In the air pump of a pipette controller, a connecting rod turns the motion of an eccentric into a 1.5 mm stroke of a rubber diaphragm. The eccentric's greased brass journal is 5.04 mm in diameter and 4.2 mm long beside a 6.5 mm shoulder, and runs at 6,000 rpm; 9.85 mm from its axis lies the underside of the diaphragm, 0.8 mm thick with a 3.4 mm hole, which is held from above by a steel disc 8 mm across and 0.5 mm thick and a 1.6 x 5 mm tapping screw. The rod rocks about 4° each way inside a 14.4 mm opening and carries 3 N at the pump's highest pressure, and 30,000 are needed a year.

The rod is its own bearing. Acetal slides well on greased brass, so the ring runs straight on the journal with 0.16 mm of clearance and no ball bearing. The ring is 3.6 mm wide, which fits the 4.2 mm journal. Its bearing pressure is 3 / (5.2 x 3.6) = 0.16 MPa at a sliding speed of 1.6 m/s.

The head is 8 mm across, like the steel disc, so the diaphragm is clamped between equal faces. A boss 0.65 mm high passes through the diaphragm's hole, and the disc lands on it. The rubber is therefore squeezed from 0.8 to 0.65 mm and no further, however tight the screw.

The screw's pilot hole is 1.3 mm wide and 5.2 mm deep; the screw goes 4.5 mm into it. Beside the hole the 3.4 mm shank still has 7.8 mm², so 3 N gives 0.4 MPa.

Injection moulding forms ring, shank and head in one piece.

The model, in FreeCAD:

```python
"""Rod."""

import FreeCAD as App
import Part
from FreeCAD import Vector

JOURNAL_D = 5.2
CHAMBER_Z = 10.5
CLAMP_D = 8
ROD_TOP = 9.85
ROD_BOSS = (3.4, CHAMBER_Z - ROD_TOP)  # the clamp plate lands on this


def turned(*profile):
    """A profile of (radius, height) about Z."""
    points = [Vector(radius, 0, height) for radius, height in profile]
    face = Part.Face(Part.makePolygon(points + points[:1]))
    return face.revolve(Vector(0, 0, 0), Vector(0, 0, 1), 360)


r, top = ROD_BOSS[0] / 2, ROD_TOP + ROD_BOSS[1]
rod = Part.makeCylinder(JOURNAL_D / 2 + 1.2, 3.6, Vector(0, -1.8, 0), Vector(0, 1, 0))
rod = rod.fuse(turned((0, 3), (r, 3), (r, ROD_TOP - 1.8), (CLAMP_D / 2, ROD_TOP - 1), (CLAMP_D / 2, ROD_TOP), (r, ROD_TOP), (r, top), (0.65, top), (0.65, top - 5.2), (0, top - 5.2)))
rod = rod.cut(Part.makeCylinder(JOURNAL_D / 2, 4, Vector(0, -2, 0), Vector(0, 1, 0)))

result = rod.removeSplitter()
Part.show(result)
```
